- Job: the soft working end of a small air-driven gripper. It closes on an upright round shank under vacuum, opens under pressure and returns when vented.
- Shank: 4 mm diameter, up to 10 mm tall, up to 1 mm off centre.
- Load: 10 g lifted at 1 g with friction 0.5, so 0.39 N of grip shared by three equal contacts.
- Air: −80 to +60 kPa, through a 2 mm hole on the axis of a metal spigot.
- Spigot, measured down from the hexagon face that the body seats on: neck 7.7 mm diameter to 2.4 mm; flange 8 mm across flats, corners turned to 8.9 mm, to 3.1 mm; then a cone to 6.7 mm diameter at 4.5 mm.
- The joint must seal, conduct and allow the body to be turned by hand.
- Room: 20 mm circle when open, 29.5 mm below the hexagon face.
- Resistance from tip to spigot 0.1 MΩ to 1 GΩ; shanks up to 120 °C.
- 3,000 a year.

Heat and static drain call for carbon-filled silicone, and a sealed, jointless gripper for one piece, compression moulded. The mould parts at the belt, 9 mm below the top.

A 10.5 mm chamber lies over a domed palm that lifts the inner finger roots. The palm is 0.55 mm thick at the rim, to flex, and 0.8 mm in its flat middle, to rise straight. The core leaves through the 7 mm bore, which must stretch by half, so the chamber gets no wider.

That bore is 9% under the neck and seals by its squeeze. Behind it a groove takes the flange. The lip is 3% longer than the neck, because it shortens when stretched.

The fingers are 17 mm long and taper from 5.4 to 3.6 mm wide, which also frees them from the mould. Their faces stand almost upright for 11.9 mm, enough for the 10 mm shank. The gap at rest is 6 mm at the top of the faces and 7.2 mm at the tips.

The model, in build123d:

```python
"""Three-finger body B."""

import math
from collections import namedtuple
from build123d import *

Fitting = namedtuple("Fitting", "flats hex_h stud_l relief_l neck_d neck_l flange_d nose_d cone_l spigot_l")
SMALL = Fitting(flats=8, hex_h=2.5, stud_l=4.4, relief_l=1.3,
                neck_d=7.7, neck_l=2.4, flange_d=8.9, nose_d=6.7, cone_l=1.4, spigot_l=4.5)  # spigot
RIM_R = 0.3
CROWN = 0.1  # the collar is faintly barrel-shaped
RIDGE = 0.1  # the parting ridge stands out from the belt
RIDGE_H = 0.6
KNUCKLE_R = 0.65  # the palm's crown turns into its rim at this share of the belt's radius
KNUCKLE_DEPTH = 0.72  # and at this share of the dome's depth
LIP_SQUEEZE = 0.03  # the lip is this much longer than the neck; stretched, it shortens and drops in behind the flange
MOUTH = 0.3  # lead-in of the collar's bore
LIP_SLOPE = 45  # degrees; the lip's underside is a ramp, which rides off the core and which the flange's edge bites into
LIP_R = 0.15  # edge of the lip
GROOVE_R = 0.3  # root of the lip
FLOOR_R = 0.5  # between palm and side wall
THROAT_R = 1  # blends of the cone that the collar rides up when it leaves the core
CHAMBER_WIDEST = 0.6  # the chamber has its full width from this far above the belt
Cup = namedtuple("Cup", "fitting collar_d waist belt_d belt dome bore_d groove_d throat")
CUP_B = Cup(SMALL, collar_d=12.1, waist=5.5, belt_d=13.6, belt=9, dome=3.3,
            bore_d=7, groove_d=8.2, throat=3.8)  # bore, groove and throat
BACK_EDGE_R = 0.6
FINGER_EDGE_R = 0.3
ROOT_R = 0.3
HEEL_SLOPE = 0.3
Chamber = namedtuple("Chamber", "d rim middle")
CHAMBER_B = Chamber(d=10.5, rim=0.55, middle=0.8)
Hand = namedtuple("Hand", "cup chamber count length root_w tip_w back_r tip_r heel heel_r heel_w grip_r land", defaults=(None, None, None))
THREE_B = Hand(CUP_B, CHAMBER_B, 3, length=17, root_w=5.4, tip_w=3.6, back_r=6.7, tip_r=3.6, heel=4.8, heel_r=2, heel_w=1.6, grip_r=3)


def finger_side(hand, back_r, width):
    """The corners of one side of a finger's section, from the back to the heel. A slim finger has a facet, so that three can meet."""
    half = width / 2
    corner = math.sqrt(back_r ** 2 - half ** 2)
    if hand.count == 3:
        return [(corner, half), ((hand.tip_r + corner) / 2, half), (hand.heel_r, hand.heel_w / 2)]
    return [(corner, half), (hand.heel_r, half)]


def finger_section(hand, back_r, width):
    """A round back between two flat sides."""
    side = finger_side(hand, back_r, width)
    other_side = [(x, -y) for x, y in reversed(side)]
    with BuildSketch() as section:
        with BuildLine():
            ThreePointArc(other_side[-1], (back_r, 0), side[0])
            Polyline(*side, *other_side)
        make_face()
        fillet(section.vertices().group_by(Axis.X)[-1], BACK_EDGE_R)
    return section.sketch


def finger(hand):
    """One solid finger on the +X side, hanging from the belt at z = 0."""
    root = finger_section(hand, hand.cup.belt_d / 2, hand.root_w)
    tip = finger_section(hand, hand.back_r, hand.tip_w)
    bend = (hand.grip_r, -hand.heel - HEEL_SLOPE) if hand.count == 3 else (hand.tip_r, hand.land - hand.length)
    with BuildPart() as part:
        loft([root, Plane.XY.offset(-hand.length) * tip])
        with BuildSketch(Plane.XZ):  # the gripping face, under the heel
            Polygon((0, -hand.heel), (0, -hand.length), (hand.tip_r, -hand.length), bend, (hand.heel_r, -hand.heel), align=None)
        extrude(amount=hand.root_w, both=True, mode=Mode.SUBTRACT)
        inner = part.edges().filter_by_position(Axis.X, 0, hand.tip_r + FINGER_EDGE_R)
        ends = part.edges().group_by(Axis.Z)
        fillet([edge for edge in inner + ends[0] if edge not in ends[-1]], FINGER_EDGE_R)
    return part.part


def dome(cup):
    """The palm's outside, from the axis to the belt: the arc of its crown and the arc of its rim."""
    knuckle = (KNUCKLE_R * cup.belt_d / 2, -KNUCKLE_DEPTH * cup.dome)
    crown = Edge.make_tangent_arc((0, -cup.dome), (1, 0), knuckle)
    return crown, Edge.make_tangent_arc(knuckle, crown % 1, (cup.belt_d / 2 - RIDGE, 0))


def skin(hand):
    """The outside of a body: collar, flare, belt, domed palm and fingers. The origin lies in the belt."""
    cup = hand.cup
    collar_r, belt_r = cup.collar_d / 2, cup.belt_d / 2
    rim, waist = (collar_r - CROWN, cup.belt), (collar_r - CROWN, cup.belt - cup.waist)
    one_finger = finger(hand)
    with BuildPart() as part:
        with BuildSketch(Plane.XZ.rotated((0, 0, 180 / hand.count))) as profile:  # between two fingers
            with BuildLine():
                Polyline((0, -cup.dome), (0, cup.belt), rim)
                ThreePointArc(rim, (collar_r, cup.belt - cup.waist / 2), waist)
                Polyline(waist, (belt_r, RIDGE_H), (belt_r + RIDGE, 0), (belt_r - RIDGE, 0))
                add(dome(cup))
            make_face()
            fillet(profile.vertices().group_by(Axis.Y)[-1].sort_by(Axis.X)[-1], RIM_R)
        revolve(axis=Axis.Z)
        with PolarLocations(0, hand.count):
            add(one_finger)
        roots = part.edges(Select.NEW).filter_by_position(Axis.Z, -cup.dome, -RIDGE)
        fillet(roots, ROOT_R)
    return part.part


def chamber(hand):
    """The round room in a body: the spigot's seat, a thick throat that bears the vacuum, and the chamber over the palm"""
    cup, size, rim = hand.cup, hand.cup.fitting, hand.chamber.rim
    bore_r, groove_r, chamber_r = cup.bore_d / 2, cup.groove_d / 2, hand.chamber.d / 2
    hook, spigot_end = cup.belt - size.neck_l * (1 + LIP_SQUEEZE), cup.belt - size.spigot_l
    rise = (groove_r - bore_r) / 2 * math.tan(math.radians(LIP_SLOPE))
    lip, lip_root, groove_end = (bore_r, hook + rise), (groove_r, hook - rise), (groove_r, spigot_end + size.cone_l)
    seat_end, throat, widest = (bore_r, spigot_end), (bore_r, cup.throat), (chamber_r, CHAMBER_WIDEST)
    flat, floor_middle = hand.chamber.middle - cup.dome, (0, rim - cup.dome)
    floor_knuckle, floor_rim = (arc @ 1 + (arc % 1).rotate(Axis.Z, 90) * rim for arc in dome(cup))
    with BuildPart() as part:
        with BuildSketch(Plane.XZ) as profile:
            # Flat floor, side wall, throat and seat
            Polygon((0, flat), (chamber_r, flat), widest, throat, seat_end, groove_end, lip_root, lip,
                    (bore_r, cup.belt - MOUTH), (bore_r + MOUTH, cup.belt), (0, cup.belt), align=None)
            # The palm's rim, evenly thick
            with BuildLine():
                crown = TangentArc(floor_middle, floor_knuckle, tangent=(1, 0))
                TangentArc(floor_knuckle, floor_rim, tangent=crown % 1)
                Polyline(floor_rim, (floor_rim.X, cup.belt), (0, cup.belt), floor_middle)
            make_face(mode=Mode.INTERSECT)
            # Every edge that the collar passes over is round
            fillet(profile.vertices().group_by(Axis.X)[-1].sort_by(Axis.Y)[0], FLOOR_R)
            for corner, radius in ((widest, THROAT_R), (throat, THROAT_R), (seat_end, FLOOR_R), (groove_end, FLOOR_R), (lip_root, GROOVE_R), (lip, LIP_R)):
                fillet(profile.vertices().sort_by_distance(corner)[0], radius)
        revolve(axis=Axis.Z)
    return part.part


hand = THREE_B

outside, room = skin(hand), chamber(hand)
with BuildPart() as part:
    add(outside)
    add(room, mode=Mode.SUBTRACT)

result = part.part
```
